- An 80 g pipette hangs from this piece on an open hand, left or right. While the thumb presses, the forefinger pushes up under it with up to 30 N, centred 22 mm from the axis.
- Heights are above the trim ring, which lies below and may rise 0.2 mm as the handle warms.
- Journal: 20 mm across, height 0 to 8. A rubber friction ring of 1.5 mm cord lies at 3.5 in a groove 17.8 mm across.
- Retaining ring: 21.6 mm across, height 8 to 14.8.
- Swivel: 60° each way. The journal's stop lug lies opposite the hook's middle position, is 24° wide, reaches a radius of 11.3 mm and is 1.8 mm high.
- Opposite the hook, the ejector's pusher begins at a radius of 12.75 mm.
- The forefinger is up to 18 mm thick.
- Wiped with 70% ethanol; 50,000 a year.

Polypropylene stands the ethanol wipes and is tough enough for a hook that gets knocked. The piece is injection moulded along its axis, with the parting along the hook's edges.

- **Hook:** it reaches 35 mm from the axis and turns down at the end, so the hand can open without dropping the pipette. About 19 mm is free for the finger. Edges have 1 mm radii.
- **Strength:** 16 mm from the axis, counting only 14 × 3 mm of the section, 6 × 30 N × 6 mm / (14 × 3²) = 8.6 MPa. PP yields near 30 MPa.
- **Bore:** 20.2 mm at its narrowest. It squeezes the friction ring by about 17%, which holds the chosen angle.
- **Step:** at height 7.6 it bears up against the retaining ring. The 0.4 mm of end play keeps the rest free when the handle grows.
- **Stops:** a groove of 144° around the 24° lug leaves 60° each way.

The model, in FreeCAD:

```python
"""Finger rest. Z = 0 lies 81 mm below the top of the trim ring, which is at REST_Z; the hook points to -X."""

import FreeCAD as App
import Part
from FreeCAD import Vector

PLAY = 0.1
REST_Z, RIM_Z, SWIVEL, LUG_R, LUG_ARC = 81, 95.5, 60, 11.3, 12
HOOK_TOP = [(14, RIM_Z - 0.3), (4, RIM_Z - 0.2), (-3, 96), (-9, 98.2), (-15, 101.2),
            (-21.5, 102.7), (-28.2, 100.7), (-32.7, 96), (-34.7, 89)]
HOOK_UNDER = [(12.3, 86.5), (13.4, 93), (16.4, 97.6), (21, 99.8), (25.2, 99.2), (29.6, 95.6), (32, 89)]
HOOK_SIDE = [(-3, 11.7), (-13, 8.6), (-22, 7.2), (-30, 6.8), (-37, 6)]
JOURNAL_R = 10
JOURNAL_TOP = 89
REST_STEP = JOURNAL_TOP - 0.4  # the finger rest's step, with end play under the retaining ring
UP = Vector(0, 0, 1)


def outline(*points):
    """A closed wire through corners; a corner given as a list is a run of spline points."""
    runs = [[Vector(*q) for q in (p if isinstance(p, list) else [p])] for p in points]
    edges = []
    for run, following in zip(runs, runs[1:] + runs[:1]):
        if len(run) > 1:
            spline = Part.BSplineCurve()
            spline.interpolate(run)
            edges.append(spline.toShape())
        edges.append(Part.LineSegment(run[-1], following[0]).toShape())
    return Part.Wire(edges)


def upright(*points):
    """A face through corners of (x, height), standing on the XZ plane."""
    return Part.Face(outline(*points)).rotated(Vector(), Vector(1, 0, 0), 90)


def turn(*points):
    """Revolves an outline of (radius, height) about the Z axis."""
    return upright(*points).revolve(Vector(), UP, 360)


def across(points, y0, y1):
    """Extrudes a side outline of (x, height) from y0 to y1."""
    return upright(*points).translated(Vector(0, y0, 0)).extrude(Vector(0, y1 - y0, 0))


side = across([HOOK_TOP, (HOOK_TOP[-1][0], REST_Z - 1), (HOOK_TOP[0][0], REST_Z - 1)], -20, 20)
plans = [outline([(x, y + grow) for x, y in HOOK_SIDE],
                 [(x, -y - grow) for x, y in HOOK_SIDE[::-1]]).translated(Vector(0, 0, z))
         for z, grow in ((85, -0.1), (105, 0.4))]

hook = turn((0, HOOK_UNDER[0][1]), HOOK_UNDER, (40, HOOK_UNDER[-1][1]), (40, 105), (0, 105))
hook = hook.common(Part.makeLoft(plans, True)).common(side)
hook = hook.makeFillet(1, [e for e in hook.Edges if e.CenterOfMass.x < -14])

ring = turn((0, REST_Z), (12.45, REST_Z), (12.85, 105), (0, 105)).common(side)
rest = hook.fuse(ring).removeSplitter()

bore = turn((0, REST_Z), (JOURNAL_R + 0.6, REST_Z), (JOURNAL_R + 0.18, REST_Z + 0.7), (JOURNAL_R + PLAY, REST_STEP),
            (10.9, REST_STEP), [(11, RIM_Z), (11.8, 98.8), (15, 103)], (15, 105), (0, 105))
rest = rest.cut(bore)

# groove for the journal's stop lug
groove = Part.makeCylinder(LUG_R + 0.15, 2, Vector(0, 0, REST_Z), UP, 2 * (SWIVEL + LUG_ARC))
rest = rest.cut(groove.rotated(Vector(), UP, -SWIVEL - LUG_ARC))

result = rest
Part.show(result)
```
